The fixed part of a drone's outrunner motor stands on a controller case at z = 0, over a 27.8 mm pilot 1.5 mm high, and is held by four M4 screws on a 53 mm square that rise 5 mm above the case. It carries a stator of 66 mm bore from z = 12 to 32 and two 6001 bearings (12 x 28 x 8) from z = 7 and z = 27, the upper one on a wave washer, while a rotor ring turns outside from z = 9 upward. It must take 250 N of thrust either way and 10 N m, let cooling air reach the winding, pass three 4.2 mm leads at a radius of 41 mm (160, 180 and 200 degrees) and squeeze their 4.6 mm seal by 0.6 mm; 3,000 are needed a year.

Tower, stator ring and web in one piece keep bearings and stator concentric. At 3,000 a year it is die-cast in A380 with 1.5 degrees of draft; the stator's seat and both bearing seats are then turned in one chucking.

The lower bearing is pressed against a shoulder and locked by a circlip, so it takes thrust either way. The upper seat is 28.03 mm and lets its bearing slide on the wave washer.

The web's underside stands 4 mm up, on four 9 mm feet and the bearing tower. That gap squeezes the seal to 4 mm and lets air reach 19 of the 22 vents of 10 mm, ten inside the stator ring and twelve outside; the other three pass the leads. The rim ends at z = 7, 2 mm below the rotor ring. The feet also let the M4 screws grip over the 5 mm that they rise, where the rim alone is 3 mm thick.

The part in CadQuery (millimetres):

```python
"""Motor base. Bearing tower and stator ring stand on a vented web, and the web on four feet."""

import math
import cadquery as cq

REAMED_SLIP = 0.03
LEAD_IN = 0.5
GATE_FLAT = 0.4  # where a round piece is cut off its runner
MOTOR_BOLT = 26.5  # half the side of the square of four M4
BASE_D, BASE_T, BASE_GAP, BASE_FOOT_D = 100, 7, 4, 9  # the base stands on four feet and its tower; air reaches its vents through the gap
STATOR_BORE = 66
STACK_Z = 12
STACK_H = 20
BEARING = (12, 28, 8)  # 6001
BEARING_Z = [7, 27]
BEARING_LAND = 24
BEARING_TOP = BEARING_Z[1] + BEARING[2]
CIRCLIP_GROOVE = (29.4, 1.3)
WAVE_H = 1.4
WAVE_Z = BEARING_Z[1] - WAVE_H
BASE_SHOULDER_D, BASE_NOSE_D, BASE_WALL, BASE_WEB, DIE_DRAFT = 69, 32, 2, 8, 1.5
BASE_VENTS, BASE_VENT_R, RIM_VENTS, RIM_VENT_R, VENT_D = 10, 23.5, 12, 41, 10
BEARING_PRESS = 0.02


def tan(degrees):
    return math.tan(math.radians(degrees))


def polar(r, degrees):
    return r * math.cos(math.radians(degrees)), r * math.sin(math.radians(degrees))


def square(half_side):
    return [(x, y) for x in (-half_side, half_side) for y in (-half_side, half_side)]


def base_seat():
    """(r, z) of the stator's seat, from its top down to the shoulder."""
    top, seat = STACK_Z + STACK_H, STATOR_BORE / 2 - 0.02
    return [(seat - LEAD_IN, top), (seat, top - LEAD_IN), (seat, STACK_Z)]


def base_bore():
    """(r, z) of both bearing seats, upward."""
    seat, slide, land, low = (BEARING[1] - BEARING_PRESS) / 2, (BEARING[1] + REAMED_SLIP) / 2, BEARING_LAND / 2, BEARING_Z[0] + BEARING[2]
    return [(seat + LEAD_IN, 0), (seat, LEAD_IN), (seat, low), (land, low), (land, WAVE_Z), (slide, WAVE_Z), (slide, BEARING_TOP - LEAD_IN), (slide + LEAD_IN, BEARING_TOP)]


def cones(points, z, d, height):
    """Drafted round pieces, d wide at z and wider upward."""
    cone = cq.Solid.makeCone(d / 2, d / 2 + 2 * height * lean, height)
    return cq.Workplane("XY", origin=(0, 0, z)).pushPoints(points).eachpoint(lambda loc: cone.moved(loc), True)


top, lean = STACK_Z + STACK_H, tan(DIE_DRAFT)
nose, ring, shoulder = BASE_NOSE_D / 2, STATOR_BORE / 2 - BASE_WALL, BASE_SHOULDER_D / 2
side = [(nose, BEARING_TOP), (nose + (BEARING_TOP - BASE_WEB) * lean, BASE_WEB), (ring - (top - BASE_WEB) * lean, BASE_WEB), (ring, top),
        *base_seat(), (shoulder, STACK_Z), (shoulder + 0.2, BASE_T), (BASE_D / 2, BASE_T), (BASE_D / 2, BASE_GAP), (nose + 1, BASE_GAP), (nose + 0.5, 0)]
vents = [polar(BASE_VENT_R, 360 * k / BASE_VENTS) for k in range(BASE_VENTS)] + [polar(RIM_VENT_R, 90 * k + turn) for k in range(RIM_VENTS // 3) for turn in (-20, 0, 20)]

gate = cq.Workplane("XY").box(BASE_D, BASE_D, BASE_D).translate((0, BASE_D - GATE_FLAT, 0))
circlip = cq.Workplane("XY", origin=(0, 0, BEARING_Z[0])).circle(CIRCLIP_GROOVE[0] / 2).extrude(-CIRCLIP_GROOVE[1])
bolts = cq.Workplane("XY").pushPoints(square(MOTOR_BOLT)).circle(4 / 2).extrude(BASE_WEB)  # M4

result = (
    cq.Workplane("XZ")
    .polyline([*side, *base_bore()])
    .close()
    .revolve(360, (0, 0, 0), (0, 1, 0))
    .cut(cones(vents, BASE_GAP, VENT_D, BASE_WEB - BASE_GAP))
    .union(cones(square(MOTOR_BOLT), 0, BASE_FOOT_D, BASE_GAP))
    .cut(gate)
    .cut(circlip)
    .cut(bolts)
)
```
